Each worm of a guitar's tuners turns between two of these supports, riveted to a 1.52 mm brass plate; with twelve tuners and 12 guitars, that makes 288 a year. The worm's shaft is 3.95 mm thick and runs 4 mm above the plate, pushing endways with up to 45 N through a washer of 6 mm outside diameter. The plate offers two slots of 2.1 x 3.14 mm, 9.5 mm apart and countersunk to 4 mm behind, and a wheel 13.1 mm across and 4 mm thick turns close by, its axis 8.9 mm from the shaft's and its lower face 2 mm above the plate. The two supports leave 9.2 mm between them, half to each side of the wheel's axis.

The support is a flat profile with one bore, so I cut it by laser from 3.04 mm brass sheet and ream the bore to 4 mm for a free running fit. The column is 6.5 mm wide, enough to back the whole washer, yet it clears the wheel's teeth. Under 45 N at 4 mm height, the two tenons together see at most 45 x 4 / 6.2 = 29 MPa in bending, which brass takes easily.

The foot spreads to 12.5 mm but is only 1.5 mm high, so it passes under the wheel. A tenon stands below each of its ears, outside the column. The laser cuts it straight, 2 mm wide and 2 mm long, which is enough brass to fill slot and countersink; the model shows it already peened. Their place under the ears lets these rest on a slotted anvil while the tenons are peened into the countersinks, and no blow goes through the bore, which has only 1.25 mm of wall on each side.

The model, in CadQuery:

```python
"""Post, as riveted to its plate. Stands on y = 0. Its tenons are peened with the ears on a slotted anvil, so that no force goes through the eye."""

import cadquery as cq

FIT = 0.1  # the slot's play round a tenon, which peening fills
PLATE_T = 1.52
WORM_Z = 4
POST_W = 6.5
POST_T = 3.04
POST_BORE = 4
FOOT_W, FOOT_H, TENON_W, TENON_X, RIVET_HEAD = 12.5, 1.5, 2, 4.75, 4  # a tenon stands under each ear of the foot


def rivet():
    """A tenon as peened: it fills its slot in the plate and the countersink behind."""
    slot = (
        cq.Workplane("ZX", origin=(0, -PLATE_T, 0))
        .rect(POST_T + FIT, TENON_W + FIT)
        .extrude(PLATE_T)
    )
    head = cq.Solid.makeCone(
        RIVET_HEAD / 2,
        TENON_W / 2,
        (RIVET_HEAD - TENON_W) / 2,
        pnt=cq.Vector(0, -PLATE_T, 0),
        dir=cq.Vector(0, 1, 0),
    )
    return slot.union(cq.Workplane(obj=head))


foot = (
    cq.Workplane("XY")
    .center(0, FOOT_H / 2)
    .rect(FOOT_W, FOOT_H)
    .extrude(POST_T / 2, both=True)
)

post = (
    cq.Workplane("XY")
    .moveTo(-POST_W / 2, 0)
    .lineTo(-POST_W / 2, WORM_Z)
    .threePointArc((0, WORM_Z + POST_W / 2), (POST_W / 2, WORM_Z))
    .lineTo(POST_W / 2, 0)
    .close()
    .moveTo(0, WORM_Z)
    .circle(POST_BORE / 2)
    .extrude(POST_T / 2, both=True)
    .union(foot)
)

for s in (-1, 1):
    post = post.union(rivet().translate((s * TENON_X, 0, 0)))

result = post
```
